- Datum: body centre on this part's upper face, x rearward, mm.
- It is the floor of a walking robot's body. Six upright servos stand on it, with shafts at (±122, ±60), facing 45° outward, and (0, ±92), facing sideways. M2 threads lie 14 and 27 behind each shaft, 7 to either side.
- Legs need all room ahead of a line 8 behind each shaft.
- M3 spacers: (-79, ±48), (±48, ±48). Board pillars: (-21, ±30), (67, ±30). Battery hood: M3 at (-40, ±30).
- A 105 × 34 × 25 battery, centred at (-40, 0), goes in from below. Its plug, 8.2 long in x, pushes up into a socket at (40, 0) by hand.
- A door closes from below with M3 screws at (-80, ±24) and (25, ±24).
- Each leg's leads are tied down at (±89.8, ±49.7) or (15.5, ±62).
- Load: 12 N at a foot 133 from its shaft. 500 a year.

Everything that stands on the plate shares one level face, so it stays flat and is only laser-cut, from 1.9 mm 5052. The foot load gives 12 N × 133 mm = 1.6 N·m at a servo. Over the 40 mm case that is a 40 N pull in the plane of the sheet, where it is stiff.

The outline follows the servos: a central plate with 21 mm arms that end 10.5 mm short of each shaft, out of the leg's way.

The battery window is 155.5 × 36 mm, which leaves 1 mm on each side of the pack. It runs on to x = 62, 18 mm past the plug, for two fingers. The door's screws get clinch nuts, so nobody has to hold a nut inside. The hood's holes are 4 mm wide, because several bends lie between its two feet. A pair of 3 mm holes at each tie point takes a cable tie.

The model, in CadQuery:

```python
"""Belly plate. z = 0 is its lower face; the brief's datum, on the upper face, is at z = THICK."""

import cadquery as cq

THICK = 1.9
M2_CLEAR, M3_CLEAR, CLINCH_HOLE = 2.4, 3.4, 4.2
M3_WIDE = 4  # where several bends lie between two screws
CORNER_R = 1.5
CORNER_X, CORNER_Y, MIDDLE_Y = 122, 60, 92
LEGS = {  # place and heading of the swing servo, then the swing and the rise of the leg as it stands
    "right front": ((-CORNER_X, CORNER_Y), 135, -1, 47),
    "left front": ((-CORNER_X, -CORNER_Y), 225, 3, 54),
    "left middle": ((0, -MIDDLE_Y), 270, 1, 48),
    "left rear": ((CORNER_X, -CORNER_Y), 315, -5, 48),
    "right rear": ((CORNER_X, CORNER_Y), 45, -2, 43),
    "right middle": ((0, MIDDLE_Y), 90, -4, 45),
}
COVER_HOLES = [(-14, -7), (-14, 7), (-27, -7), (-27, 7)]
ARM_W = 21
RELIEF = 2
END_X, SIDE_Y, ARM_END = 111, 58, 10.5
FLARE_FROM, FLARE_MID = 34, (18.5, 67.5)
SKIRT_X = 61
SKIRT_W = 46
SPACERS = [(x, y) for x in (-79, -48, 48) for y in (-48, 48)]
BATTERY_X = -40
BATTERY = (105, 34, 25)
BATTERY_PLAY = 2
STRAP_HOLE = 30
BAY_TO = 62  # the window runs on behind the pack, with room for two fingers at its plug
DOOR_HOLES = [(x, y) for x in (-80, 25) for y in (-24, 24)]
BOARD_X = 23
BOARD_HOLES = [(x, y) for x in (-44, 44) for y in (-30, 30)]
LEAD_D = 1.4  # thickness of a flat AWG 24 lead, 4 wide
TIE_T = 1
TIE_HOLE = 3
TIE_LOOP = (5, THICK + 3 * LEAD_D)  # inside, drawn tight
TIE_BACK, TIE_SIDE = 30, 15.5  # on the belly plate, behind and beside each swing axis
FEED_SIDES = (-1, 1, 1, -1, 1, -1)  # the side of each swing servo that the leg's leads pass
MOUNTS = [cq.Location((x, y, 0), (0, 0, 1), heading) for (x, y), heading, _, _ in LEGS.values()]


def point_at(mount, x, y):
    """A point of a servo's frame, in the plate's frame."""
    return (mount * cq.Location((x, y, 0))).toTuple()[0][:2]


def body():
    """A long floor with an arm under each swing servo."""
    corner = cq.Location((CORNER_X, CORNER_Y, 0), (0, 0, 1), 45)
    inner, outer = [point_at(corner, -ARM_END, y) for y in (-ARM_W / 2, ARM_W / 2)]
    tip = (ARM_W / 2, MIDDLE_Y - ARM_END)
    rounded = [cq.selectors.NearestToPointSelector((x, y, THICK / 2)) for x, y in (inner, outer, tip)]
    return (
        cq.Workplane("XY")
        .moveTo(*tip)
        .threePointArc(FLARE_MID, (FLARE_FROM, SIDE_Y))
        .lineTo(SKIRT_X + SKIRT_W / 2 + 2 * RELIEF, SIDE_Y)
        .lineTo(*outer)
        .lineTo(*inner)
        .lineTo(END_X, inner[1] - inner[0] + END_X)
        .lineTo(END_X, 0)
        .lineTo(0, 0)
        .lineTo(0, tip[1])
        .close()
        .extrude(THICK)
        .edges("|Z")
        .edges(rounded[0] + rounded[1] + rounded[2])
        .fillet(CORNER_R)
        .mirror("XZ", union=True)
        .mirror("YZ", union=True)
    )


PILLARS = [(BOARD_X + x, y) for x, y in BOARD_HOLES]
STRAP_HOLES = [(BATTERY_X, y) for y in (-STRAP_HOLE, STRAP_HOLE)]
BAY_FROM, BAY_W = BATTERY_X - (BATTERY[0] + BATTERY_PLAY) / 2, BATTERY[1] + BATTERY_PLAY
BAY_X, BAY_L = (BAY_FROM + BAY_TO) / 2, BAY_TO - BAY_FROM
BELLY_TIES = [
    point_at(mount, -TIE_BACK, side * TIE_SIDE + end * (TIE_LOOP[0] + TIE_T) / 2)
    for mount, side in zip(MOUNTS, FEED_SIDES)
    for end in (-1, 1)
]

# the battery goes in through this window with its lead and plug
window = (
    cq.Workplane("XY")
    .center(BAY_X, 0)
    .rect(BAY_L, BAY_W)
    .extrude(THICK)
    .edges("|Z")
    .fillet(CORNER_R)
)

result = (
    body()
    .cut(window)
    .faces(">Z")
    .workplane(origin=(0, 0, THICK))
    .pushPoints(BELLY_TIES)
    .hole(TIE_HOLE)
    .pushPoints([point_at(mount, x, y) for mount in MOUNTS for x, y in COVER_HOLES])
    .hole(M2_CLEAR)
    .pushPoints(SPACERS + PILLARS)
    .hole(M3_CLEAR)
    .pushPoints(STRAP_HOLES)
    .hole(M3_WIDE)
    .pushPoints(DOOR_HOLES)
    .hole(CLINCH_HOLE)
)
```
